- Purpose: bring two grease points to the side of a rail cart's bogie, where a grease gun can reach them.
- Datum: midway between the two points. They lie side by side, 40 mm apart, at one height.
- From the inside come two 6 mm steel lines with M10 x 1 fittings: thread 7 mm long, hexagon 14 mm.
- On the outside sit two M10 x 1 nipples: thread 5.5 mm long, hexagon 11 mm. They face a slot 20 mm high, centred on them.
- The bogie's flat top plate lies 44 mm below the datum and carries the piece.
- The cart's frame swings across 20 mm above the datum.
- Grease pressure up to 100 bar; the gun is pushed on by hand.
- Dust and scale.
- Yearly need: 240.

Each port needs a line on one side and a nipple on the other, so a plain tapped hole through a thick plate does the whole job. The two threads take 7 + 5.5 = 12.5 mm. A 20 mm plate keeps them apart and leaves a short grease space between.

I cut it by laser from S235, which welds readily to the bogie, then drill and tap two M10 x 1 holes 40 mm apart. There are no cross drillings to plug.

The plate is 80 mm wide, which leaves 20 mm from each port's centre to the edge. It stands on its lower edge, 44 mm below the ports, and is welded there. Above the ports it rises only 12 mm, so the frame passes with 8 mm to spare. The two upper corners are rounded to 6 mm.

The part in CadQuery (millimetres):

```python
"""Grease block. Origin between its ports; each has a line on one side and a nipple on the other."""

import cadquery as cq

BEAM_LOW = 530
FLANGE_T = 20
SEAT_DEPTH = 3
BOLSTER_LOW = BEAM_LOW
RING_H = 70
RING_LOW = BOLSTER_LOW + SEAT_DEPTH - RING_H
BOGIE_TOP = RING_LOW + SEAT_DEPTH
GREASE_BLOCK = (80, 12)
GREASE_PITCH = 40
LINE_Z = 510
NIPPLE_D = 10
SIGNS = (-1, 1)
GREASE_PORTS = [(s * GREASE_PITCH / 2, 0) for s in SIGNS]


def span(x0, x1, y0, y1):
    return cq.Workplane("XY").center((x0 + x1) / 2, (y0 + y1) / 2).rect(abs(x1 - x0), abs(y1 - y0))


plate = (
    span(-GREASE_BLOCK[0] / 2, GREASE_BLOCK[0] / 2, BOGIE_TOP - LINE_Z, GREASE_BLOCK[1])
    .extrude(FLANGE_T / 2, both=True)
    .edges("|Z and >Y")
    .fillet(6)
    .faces(">Z")
    .workplane(origin=(0, 0, 0))
    .pushPoints(GREASE_PORTS)
    .hole(NIPPLE_D)
)

result = plate
```
